Neighbouring cards in a shelf must touch electrically along their fronts. Design the contact strip for one stretch, about 50 mm long, of a card's top flange.

The flange is 1 mm thick. Measured forward from its rear edge there is a plain land of 6.2 mm, then a row of six slots. Each slot is 1.7 mm long, front to back, and 4.75 mm wide, and they repeat every 9.5 mm. A neighbour with a flat underside settles 0.8 mm above the flange, give or take a few tenths, and slides over the strip from the front each time a card is swapped.

Contacts should be no more than 5 mm apart. The strip must go on by hand, without screws or solder, and must not snag. 3,000 a year.

The strip has to be springy, thin and self-holding, so I use 301 stainless spring strip, 0.05 mm thick. It is laser-cut flat and formed on slides.

Eleven fingers at 4.75 mm pitch make it 51.75 mm long. Each is an arch about 1.5 mm high over the land, so a gap of 0.8 mm squeezes it by 0.7 mm. I estimate 0.6% strain at that height, close to what the strip bears, so it needs testing.

Slits of 0.5 mm part the fingers but stop short of the rear edge, where a continuous spine hooks round the flange. In front, every second finger has a hook 1.5 mm long that goes through a slot and under the flange. That makes six hooked fingers for the six slots. The five between them end freely about 0.3 mm above the flange, which is solid there, so they need no slots. The arch slopes at both ends, which lets the next card slide over it at a gap of 0.8 mm. The free ends face that card, which may sit 0.3 mm low and leave a gap of only 0.5 mm. If they ended 0.4 mm further up the slope, their tops would be 0.52 mm above the flange and could snag it. So they run down until their tops are at 0.34 mm, and such a card clears them by 0.16 mm.

The model, in FreeCAD:

```python
"""Left finger strip."""

import FreeCAD as App
import Part
from FreeCAD import Vector

FACE_T = 1
RECESS_X = 11.5
RECESS_D = 36.5
FLANGE = 11
FINGER_T, FINGER_R, FINGER_PITCH, FINGER_GAP, FINGER_H, FINGER_HOOK = 0.05, 0.2, 4.75, 0.5, 1.5, 1.5
LAND = 6.2
STRIPS = [(11, -128.8, FLANGE), (39, RECESS_X, RECESS_D + FLANGE), (5, 141.3, FLANGE)]  # fingers, middle, rear edge of their land


def finger_arch(land, start, end):
    """A finger's arch, hooked under both edges of its land, whose rear top edge is the x axis."""
    front, rear, under = -land - FINGER_R, FINGER_R, -FACE_T - FINGER_T / 2
    path = [(front, under), (front, 0.25), (-land / 2, FINGER_H + 0.35), (rear, 0.25), (rear, under)]

    def bar(offset, r, top_r):
        """Solid bar within the path moved out by offset, with its corners rounded."""
        points = [Vector(start, y, z) for y, z in path]
        profile = Part.Face(Part.makePolygon(points + points[:1]))
        profile = profile.makeOffset2D(offset, 2)  # 2: sharp corners
        solid = profile.extrude(Vector(end - start, 0, 0))
        along = [e for e in solid.Edges if abs(e.tangentAt(e.FirstParameter).x) > 0.9]
        along.sort(key=lambda e: e.CenterOfMass.z)
        solid = solid.makeFillet(r, along[:-1])
        top = max(solid.Edges, key=lambda e: e.CenterOfMass.z)
        return solid.makeFillet(top_r, [top])

    top_r = round(land ** 2 / 12)
    outside = bar(FINGER_T / 2, FINGER_R + FINGER_T, top_r + FINGER_T)
    inside = bar(-FINGER_T / 2, FINGER_R, top_r)
    # opening between the hooks
    opening = Part.makeBox(
        end - start + 2, rear - front - 2 * FINGER_HOOK, 1,
        Vector(start - 1, front + FINGER_HOOK, under - 0.5),
    )
    return outside.cut(inside).cut(opening)


count = STRIPS[0][0]

length = count * FINGER_PITCH - FINGER_GAP

# slits, up to the spine
slits = Part.makeCompound([
    Part.makeBox(
        FINGER_GAP, LAND, 6,
        Vector((i + 1) * FINGER_PITCH - FINGER_GAP - length / 2, -0.6 - LAND, -2),
    )
    for i in range(count - 1)
])

# every second finger ends over the flange, low enough for the next card to clear it
ends = Part.makeCompound([
    Part.makeBox(
        FINGER_PITCH, 3, 5,
        Vector((2 * i - count // 2 + 0.5) * FINGER_PITCH, -3, -2.5),
    )
    for i in range(count // 2)
])

result = (
    finger_arch(LAND, -length / 2, length / 2)
    .cut(slits)
    .cut(ends.rotated(Vector(0, 0, 0), Vector(1, 0, 0), 26).translated(Vector(0, -0.06 - LAND, 0.32)))
    .cut(ends.translated(Vector(0, 2 - LAND, -3)))
    .removeSplitter()
)
Part.show(result)
```
